Two uprights hang a bag gripper's frame from its tilting axis. Each stands on the frame plate, 138 mm below the axis, and holds a ball bearing 32 mm in outside diameter and 10 mm wide. The uprights' inner faces are 66 mm from the centre plane, 1 mm outside a block that fills the space between them. A hard stop of the wrist loads one bearing with 3.1 kN in the plane of the upright. The frame offers two M6 screws 20 mm apart and two 5 mm dowels 40 mm apart, both rows centred under the axis. A brace against sideways load is bolted to the inner face by two M5 screws, 24 mm apart and 40 mm above the frame. Weight counts against payload; 300 are needed yearly.

The load bends the plate edgewise, so width is worth more than thickness. At the foot it sees 3,100 × 138 = 428 N m. A section 54 × 12 mm, less its screw and dowel holes, carries this at about 87 MPa, well within 6061-T6 at a third of steel's weight.

The 12 mm thickness comes from the bearing: 10 mm of seat and a 2 mm shoulder, open to 27 mm so that it touches only the outer ring. The seat is bored to 31.98 mm for a light press.

The outline is laser-cut, with the top corners cut off. The foot is then milled square to the seat. One dowel enters a round hole and the other a 5 × 6 mm slot, which locates the plate without needing an exact dowel distance. M6 threads go 15 mm deep because aluminium is soft; the M5 threads stop short of the outer face.

CAD program (FreeCAD, mm):

```python
"""Upright."""

import FreeCAD as App
import Part
from FreeCAD import Vector

X, Y, Z = Vector(1, 0, 0), Vector(0, 1, 0), Vector(0, 0, 1)
PITCH = {3: 0.5, 4: 0.7, 5: 0.8, 6: 1, 8: 1.25, 10: 1.5, 12: 1.75, 16: 2}  # metric coarse threads
LEAD = 0.5  # lead-in chamfer of bores and spigots

PLATE_T = 12
ROD_PIN = 12
PIVOT_D = ROD_PIN
FRAME_TOP = -138
UPRIGHT_W = 54
UPRIGHT_SCREWS = (-10, 10)
BEARING = (PIVOT_D, 32, 10)
FOOT_DOWEL = 5
UPRIGHT_DOWELS = (-20, 20)
FOOT_DOWEL_DEPTH, FOOT_SLOT = 10, 6  # the first stands in a hole, the second in a slot that takes up the scatter of their distance
HEEL_SCREWS = (-12, 12)
HEEL_SIDE = 40
BEARING_SEAT = BEARING[1] - 0.02  # N7
BEARING_LIP = 27


def drill(d, depth, spots, into):
    """Holes that run from each spot in the direction into."""
    return [Part.makeCylinder(d / 2, depth, spot, into) for spot in spots]


def tap(d, depth, spots, into):
    """Blind tapped holes: the thread, and two pitches of core hole under it."""
    return drill(d, depth, spots, into) + drill(d - PITCH[d], depth + 2 * PITCH[d], spots, into)


def dowel_seats(row, y):
    """A reamed hole and a slot in line with it, in the foot of a plate."""
    hole, slot = (Vector(x, y, PLATE_T / 2) for x in row)
    r = FOOT_DOWEL / 2
    s = (FOOT_SLOT - FOOT_DOWEL) / 2
    a, b = slot + Vector(-s, 0, -r), slot + Vector(s, 0, -r)
    c, d = slot + Vector(s, 0, r), slot + Vector(-s, 0, r)
    mouth = Part.Wire([
        Part.LineSegment(a, b).toShape(),
        Part.Arc(b, slot + X * (s + r), c).toShape(),
        Part.LineSegment(c, d).toShape(),
        Part.Arc(d, slot - X * (s + r), a).toShape(),
    ])
    return drill(FOOT_DOWEL, FOOT_DOWEL_DEPTH, [hole], Y) + [Part.Face(mouth).extrude(Y * FOOT_DOWEL_DEPTH)]


half = UPRIGHT_W / 2
outline = [(-half, FRAME_TOP), (half, FRAME_TOP), (half, 14), (14, half), (-14, half), (-half, 14)]
profile = Part.makePolygon([Vector(x, y, 0) for x, y in outline + outline[:1]])
upright = Part.Face(profile).extrude(Z * PLATE_T)

upright = upright.cut(Part.makeCylinder(BEARING_LIP / 2, PLATE_T))
upright = upright.cut(drill(BEARING_SEAT, BEARING[2], [Vector(0, 0, PLATE_T)], -Z))
upright = upright.cut(dowel_seats(UPRIGHT_DOWELS, FRAME_TOP))

# lead-in of the bearing seat and of both dowel seats
seat_edges = [e for e in upright.Edges
              if isinstance(e.Curve, Part.Circle) and abs(e.CenterOfMass.z - PLATE_T) < 1e-4]
dowel_edges = [e for e in upright.Edges
               if abs(e.CenterOfMass.y - FRAME_TOP) < 1e-4
               and abs(abs(e.CenterOfMass.x) - UPRIGHT_DOWELS[1]) < FOOT_SLOT / 2]
upright = upright.makeChamfer(LEAD, seat_edges + dowel_edges)

upright = upright.cut(tap(6, 15, [Vector(x, FRAME_TOP, PLATE_T / 2) for x in UPRIGHT_SCREWS], Y))
upright = upright.cut(tap(5, 8.5, [Vector(x, FRAME_TOP + HEEL_SIDE, 0) for x in HEEL_SCREWS], Z))

result = upright
Part.show(result)
```
